A pool-cleaning robot sucks dirty water up through openings in its debris tray. Each opening needs a flap that lets dirt in and keeps it in when the pump stops.

Measured from the hinge axis:
- The opening is 20 mm long and 70 mm wide. It starts 4.2 mm ahead of the axis and has a flat rim about 2 mm wide, 1 mm below the axis.
- Two snap-in cradles, 3.2 mm wide and open upward, are centred 43.3 mm to each side. Their lugs leave 78.8 mm between them.
- Two fixed posts, 2 mm wide, stand 20 mm to each side. Their tops are 6 mm below the axis and their rear faces 1.1 mm behind it.
- The flap must stop at 70 degrees, so that it can fall shut again.
- A filter lies 31 mm above the axis.
- It works in chlorinated or salt water with sand, moved only by the flow (about 30 l/min) and its own weight.
- 60,000 are needed a year.

The flap has to cover the rim, swing freely and stop at 70 degrees without extra parts. A plain 2 mm plate with its pivots moulded on does it, in ABS from a two-plate mould parted through the pivots.

The plate reaches 27.2 mm from the axis, 3 mm past the opening, and is 78 mm wide, which leaves about 0.4 mm to each lug. Its underside is 1 mm below the axis, so it lies flat on the rim. The 3 mm pivots have about 0.2 mm of play in the cradles, so fine grit doesn't bind them at once.

Two tails, 8 mm wide, reach 7.5 mm behind the axis. At 70 degrees their undersides meet the posts. The open tip then stands about 26 mm up, clear of the filter.

ABS is only some 5 % denser than water, so the flap closes gently. That is the price of one that a weak flow can lift.

CAD program (build123d, mm):

```python
"""Inlet flap."""

from build123d import *

BOTH = (1, -1)
INLET_X = 76.5
INLET = (20, 70)
INLET_HINGE_X = 62.3
INLET_PIN_D = 3
INLET_LUG_Y = 43.3
INLET_TAIL_Y = 20
INLET_LUG = (7.4, 8.2)
INLET_FLAP_LENGTH = INLET_X + INLET[0] / 2 + 3 - INLET_HINGE_X


def circle(d, at=(0, 0)):
    return Pos(*at) * Face(Wire.make_circle(d / 2))


def oblong(w, h, r=0, at=(0, 0), angle=0):
    with BuildSketch() as sketch:
        with Locations(at):
            if r >= min(w, h) / 2:
                SlotOverall(max(w, h), min(w, h), rotation=angle + 90 * (h > w))
            elif r:
                RectangleRounded(w, h, r, rotation=angle)
            else:
                Rectangle(w, h, rotation=angle)
    return sketch.face()


def prism(face, z0, z1, draft=0):
    """The outline at z0, drawn up or down to z1 and narrowing by the draft."""
    way = Vector(0, 0, abs(z1 - z0))
    solid = Solid.extrude_taper(face, way, draft) if draft else Solid.extrude(face, way)
    return Pos(0, 0, z0) * (solid if z1 > z0 else solid.mirror(Plane.XY))


def block(x0, x1, y0, y1, z0, z1, draft=0):
    return prism(oblong(abs(x1 - x0), abs(y1 - y0), at=((x0 + x1) / 2, (y0 + y1) / 2)), z0, z1, draft)


def along_y(face, y0, y1, draft=0):
    """An outline drawn in X and Z."""
    return Plane.XZ.location * prism(face, -y0, -y1, draft)


length, half = INLET_FLAP_LENGTH, INLET_LUG_Y - INLET_LUG[1] / 2 - 0.2
with BuildPart() as part:
    add([prism(oblong(length, 2 * half, 1, (length / 2, 0)), -1, 1), along_y(circle(INLET_PIN_D), -INLET_LUG_Y - 3, INLET_LUG_Y + 3)])
    add([block(-7.5, 0, s * INLET_TAIL_Y - 4, s * INLET_TAIL_Y + 4, -1, 1) for s in BOTH])

result = part.part
```
